- Takes a gearmotor's torque into the plastic wheel of a curtain robot, and is the wheel's front bearing pin.
- Datum: the wheel's front face, on its axis; distances forward are positive.
- Motor shaft: 3 mm, 2.5 over its flat. The flat runs from -3.6 to the tip at +3.6. The motor's 5 mm boss ends at -3.7.
- Motor cradle: plastic, with a 5.1 mm hole round the boss. Its front face is at -3.5. On it, two screw heads beside the shaft, 7 mm apart, reach to -1.9.
- End play: the wheel can shift 0.3 mm either way before its own ends take the thrust.
- Bearing: a bronze bush, 6 mm bore, from +0.3 to +4.3, closed in front. It carries 20 N at 32 rpm.
- Wheel: an acetal web from 0 to -1.5.
- Torque: 0.24 N m running, 0.5 N m at a start.
- The wheel is pushed onto the shaft blind, from the front.
- 60,000 a year.

On 6.6 mm of shaft, the flat presses with about 121 MPa at 0.5 N m. Acetal would yield, so a steel piece stands between shaft and wheel.

It passes the torque on through a hexagon, 10 mm across flats and 1.5 mm thick, round which the wheel is moulded. The flats load the acetal with about 27 MPa at the same torque. Corners of 1.5 mm radius keep them from cutting into it.

In front, a 5.9 mm stub runs in the bush, and its 0.4 mm chamfer finds the bore at assembly. The D bore goes right through, with 0.08 mm of play to slide onto the shaft. A chamfer at the rear leads the shaft in.

The piece ends at -3.0, 0.5 mm from the cradle. The wheel can shift back 0.3 mm, which leaves 0.2 mm, so the wheel's own end takes the thrust. With its end at -3.4, only 0.1 mm from the cradle, the turning steel would rub there first. That end would give the flat 7 mm of shaft and about 114 MPa, but steel carries the 121 MPa too.

The stub ends at +3.8, and when the wheel shifts forward 0.3 mm it stays 0.2 mm short of the closed end of the bearing at +4.3. With its end at +4.0 it would just meet it, and a slightly long stub would rub there and take the thrust. Behind its chamfer, 3.1 mm of it run in the bush, and 20 N press there with only about 1.1 MPa.

Every outline runs along one axis, so the piece can be pressed and sintered with its D bore finished. Turning would need a second operation for the bore and a third for the hexagon.

The part in FreeCAD (millimetres):

```python
"""Drive dog. It slides on the motor's D shaft and takes its torque into the hub, which is moulded round its hexagon.

The origin is the middle of the wheel's front face. Y runs to the rear, so what lies forward of that face is negative here.
"""

import math

import FreeCAD as App
import Part
from FreeCAD import Vector

TYRE_W = 32
HUB_L = TYRE_W + 1  # it stands out at both ends and takes the thrust
HUB_WEB = 1.5
STUB_D, STUB_L, STUB_EDGE = 5.9, 3.8, 0.4  # the drive dog's end, which runs in the bush and never meets its closed end
DOG_AF, DOG_CORNER, DOG_PLAY = 10, 1.5, 0.08  # its hexagon in the hub's web, and its play on the D shaft
END_PLAY = 0.3
DOG_GAP = 0.2  # what the dog's rear end still keeps from the motor cradle when the wheel has shifted back
SHAFT_D = 3
SHAFT_FLAT = 2.5
CRADLE_END = 1.4  # the motor cradle's wall in front of the motor's mounting face
MOTOR_Y = -11.6  # the motor's mounting face, from the middle of the wheel's length
FRONT = Vector(0, -1, 0)
REAR = Vector(0, 1, 0)


def dog_hexagon():
    r = DOG_AF / 2 / math.cos(math.radians(30))
    angles = [math.radians(60 * i) for i in range(6)]
    points = [Vector(r * math.cos(a), 0, r * math.sin(a)) for a in angles]
    hexagon = Part.Face(Part.makePolygon(points + points[:1])).extrude(REAR * HUB_WEB)
    corners = [e for e in hexagon.Edges if abs(e.CenterOfMass.y - HUB_WEB / 2) < 1e-4]
    return hexagon.makeFillet(DOG_CORNER, corners)


def dog_bore():
    r = (SHAFT_D + DOG_PLAY) / 2
    flat = SHAFT_FLAT - (SHAFT_D - DOG_PLAY) / 2
    x = math.sqrt(r**2 - flat**2)
    y = -STUB_L - 1
    left, right = Vector(-x, y, flat), Vector(x, y, flat)
    arc = Part.Arc(left, Vector(0, y, -r), right).toShape()
    chord = Part.LineSegment(right, left).toShape()
    return Part.Face(Part.Wire([arc, chord])).extrude(REAR * (STUB_L + DOG_END + 2))


DOG_END = HUB_L / 2 + MOTOR_Y - CRADLE_END - END_PLAY - DOG_GAP

dog = Part.makeCylinder(STUB_D / 2, STUB_L + DOG_END, Vector(0, -STUB_L, 0), REAR)
dog = dog.makeChamfer(STUB_EDGE, [e for e in dog.Edges if abs(e.CenterOfMass.y + STUB_L) < 1e-4])
dog = dog.fuse(dog_hexagon()).removeSplitter()
dog = dog.cut(dog_bore())
dog = dog.cut(Part.makeCone(SHAFT_D / 2 + 0.25, SHAFT_D / 2 - 0.6, 0.5, Vector(0, DOG_END, 0), FRONT))

result = dog.removeSplitter()
Part.show(result)
```
